Sensor mounts on a race car's cage sit on 20 mm steel tubes, each on a half-clamp whose flat face lies 0.5 mm above the tube's axis and measures 44 mm across the tube and 28 mm along it. We need the lower half that closes round the tube and draws it tight. The upper half has a hole 16 mm to each side of the axis: at four places they take 3.5 mm tapping screws from below, and at two places M4 bolts come down from above and need nuts underneath. Shaking loads each clamp with about 20 N; sun and rain reach it, and 120 are used a year.

The load is small, so what matters is a firm grip and one shape for all six places. I print it in PA12, which needs no tool, with the tube's direction upright in the printer. The layers then run round the tube, and the pull of the screws lies within them.

The plate matches the upper half at 44 x 28 mm and is 5.5 mm thick. Its face stops 0.5 mm below the axis. With the upper half's own 0.5 mm that leaves a 1 mm gap, so the screws squeeze the tube before the halves can meet.

Round the tube, a half ring with a 2.5 mm wall bulges below the plate. It leaves 5 mm from each hole's centre, enough for an M4 nut, which needs about 4 mm to its corners. The holes are 4.3 mm, so both the M4 bolts and the 3.5 mm screws pass.

CAD program (build123d, mm):

```python
"""Clamp cap."""

from build123d import *

X = Vector(1, 0, 0)
Z = Vector(0, 0, 1)
CUT = Mode.SUBTRACT
CAGE_D = 20
CLAMP_W = 44
CLAMP_L = 28
CLAMP_GAP = 0.5
CAP_T = 5.5
CLAMP_SCREWS = 16
CLAMP_HOLE = 4.3


def seat(at, z=Z, x=None):
    """A place with its origin at a point and its z along a way."""
    z = Vector(z).normalized()
    x = Vector(x) if x is not None else X if abs(z.X) < 0.9 else Z
    return Plane(Vector(at), x_dir=x - z * x.dot(z), z_dir=z).location


def rod(a, b, d, mode=Mode.ADD):
    way = Vector(b) - Vector(a)
    add(Solid.make_cylinder(d / 2, way.length, Plane(seat(a, way))), mode=mode)


def block(lo, hi, r=0, along=Axis.Z, mode=Mode.ADD, at=Location()):
    box = Solid.make_box(*(Vector(hi) - Vector(lo)), Plane(Vector(lo)))
    add((box.fillet(r, box.edges().filter_by(along)) if r else box).moved(at), mode=mode)


def clamp_holes(at, d, z0, z1):
    for x in (-CLAMP_SCREWS, CLAMP_SCREWS):
        rod((at * Pos(x, 0, z0)).position, (at * Pos(x, 0, z1)).position, d, CUT)


with BuildPart() as cap:
    rod((0, -CLAMP_L / 2, 0), (0, CLAMP_L / 2, 0), CAGE_D + 5)
    block((-CLAMP_W / 2, -CLAMP_L / 2, -CLAMP_GAP - CAP_T), (CLAMP_W / 2, CLAMP_L / 2, 0), r=4)
    block((-CLAMP_W, -CLAMP_L, -CLAMP_GAP), (CLAMP_W, CLAMP_L, CAGE_D), mode=CUT)
    rod((0, -CLAMP_L, 0), (0, CLAMP_L, 0), CAGE_D, CUT)
    clamp_holes(Location(), CLAMP_HOLE, -10, 0)

result = cap.part
```
